Inside a robot's mast a guide block and a ball nut move up and down, and this part carries their motion out through a 41 mm slot to the plate that bears the arm. Depths count from the mast's front face, heights from the carriage's middle: the guide block's face lies 39 mm inside, with M4 threads on a 26 mm square; the 12 mm screw runs 20 mm inside, its nut (body 24 x 30 mm, four M4 holes on 32 mm) flanged on 75 mm below the middle. The plate's back stands 9 mm outside, with M5 screws 32 mm to each side at −30 and +42 mm. A 48 mm steel strip covering the slot is lifted 5 mm over a 1 mm glide at the middle and lies on the mast again beyond 62 mm. A snag gives 55 N m; 20 a year.

The part is a T in section: a 39 mm neck passes the slot with 1 mm on each side, and 78 mm wings carry the plate. It is milled from 6061-T6, 150 mm long, and anodised.

The wings run 1 mm off the mast, so its tolerance can't make them rub. Between them is a 50 mm channel for the strip. Its floor is 4 mm outside the mast's face, which with the glide gives the 5 mm of lift. More than 30 mm from the middle the floor drops 7 mm, so the strip can come down to the mast.

A 14 mm bore clears the screw, and a 24.1 mm bore from below takes the nut's body. Four deep counterbores lead M4 screws to the guide block. At 55 N m the loaded pair sees at most 55 / 0.026 / 2 = 1,060 N each, about 120 MPa on the thread's stress area.

The model, in OpenSCAD:

```openscad
// Slider. y runs into the mast, whose front face lies at y = -15; z runs up from the carriage's middle.

$fn = 96;
eps = 0.01;

MAST_HALF = 39;
MAST_FRONT = -15;
MAST_SLOT = 41;
RAIL_Y = 52;
GUIDE_H = 28;
GUIDE_HOLES = [for (x = [-13, 13], z = [-13, 13]) [x, z]];
SCREW_Y = 5;
NUT_D = 24;
NUT_PCD = 32;
SLIDER_HALF = 75;
STRIP_W = 48;
WING_GAP = 1;
WING_Y = -19;
WING_HALF = 30;
TABLE_Y = -24;
TABLE_SCREWS = [for (x = [-32, 32], z = [-30, 42]) [x, z]];

// M4 screws
M = 4;
PITCH = 0.7;
CORE = 3.3;
CLEAR = 4.5;
CAP_HEAD = 7;

BOTH = [-1, 1];
ALONG_Y = [-90, 0, 0];
ALONG_Z = [0, 0, 0];

SLIDER_BACK = RAIL_Y - GUIDE_H;
SLIDER_SINK = 12;
SLIDER_NECK = MAST_SLOT / 2 - 1;
SLIDER_END_Y = MAST_FRONT + 3;

function ring_of(pcd, count = 4, start = 45) =
    [for (k = [0 : count - 1]) pcd / 2 * [cos(start + 360 * k / count), sin(start + 360 * k / count)]];

module drum(d, z0, z1, at = [0, 0]) {
    translate([at[0], at[1], z0])
        cylinder(d = d, h = z1 - z0);
}

// Holes that start at the points, open there, and run the way that turn sends z.
module bore(d, depth, points, turn) {
    for (p = points)
        translate(p)
            rotate(turn)
                translate([0, 0, -eps])
                    cylinder(d = d, h = depth + eps);
}

// A blind thread, its core drilled three pitches deeper.
module tapped(depth, points, turn) {
    bore(M, depth, points, turn);
    bore(CORE, depth + 3 * PITCH, points, turn);
}

module counterbored(depth, sink, points, turn) {
    bore(CLEAR, depth, points, turn);
    bore(CAP_HEAD + 1, sink, points, turn);
}

module profile() {
    half = [
        [SLIDER_NECK, SLIDER_BACK],
        [SLIDER_NECK, MAST_FRONT - WING_GAP],
        [MAST_HALF, MAST_FRONT - WING_GAP],
        [MAST_HALF, TABLE_Y],
        [STRIP_W / 2 + 1, TABLE_Y],
        [STRIP_W / 2 + 1, WING_Y]
    ];
    polygon(concat(half, [for (i = [len(half) - 1 : -1 : 0]) [-half[i][0], half[i][1]]]));
}

module strip_way() {
    translate([0, SLIDER_END_Y, 0])
        rotate([90, 0, 0])
            linear_extrude(SLIDER_END_Y - WING_Y + eps)
                offset(r = 5.5) offset(delta = -5.5)
                    translate([-STRIP_W / 2 - 1, WING_HALF])
                        square([STRIP_W + 2, 90 - WING_HALF]);
}

module slider() {
    difference() {
        // its wings pass under the lifted cover strip
        linear_extrude(2 * SLIDER_HALF, center = true)
            profile();

        // here the strip comes down to the mast
        for (s = BOTH)
            mirror([0, 0, s < 0 ? 1 : 0])
                strip_way();

        drum(14, -SLIDER_HALF - eps, SLIDER_HALF + eps, [0, SCREW_Y]);
        drum(NUT_D + 0.1, -SLIDER_HALF - eps, 32 - SLIDER_HALF, [0, SCREW_Y]);
        tapped(11, [for (p = ring_of(NUT_PCD)) [p[0], SCREW_Y + p[1], -SLIDER_HALF]], ALONG_Z);
        counterbored(SLIDER_BACK - WING_Y + eps, SLIDER_SINK,
            [for (p = GUIDE_HOLES) [p[0], WING_Y, p[1]]], ALONG_Y);
        bore(5, 8.5, [for (p = TABLE_SCREWS) [p[0], TABLE_Y, p[1]]], ALONG_Y);
    }
}

slider();
```
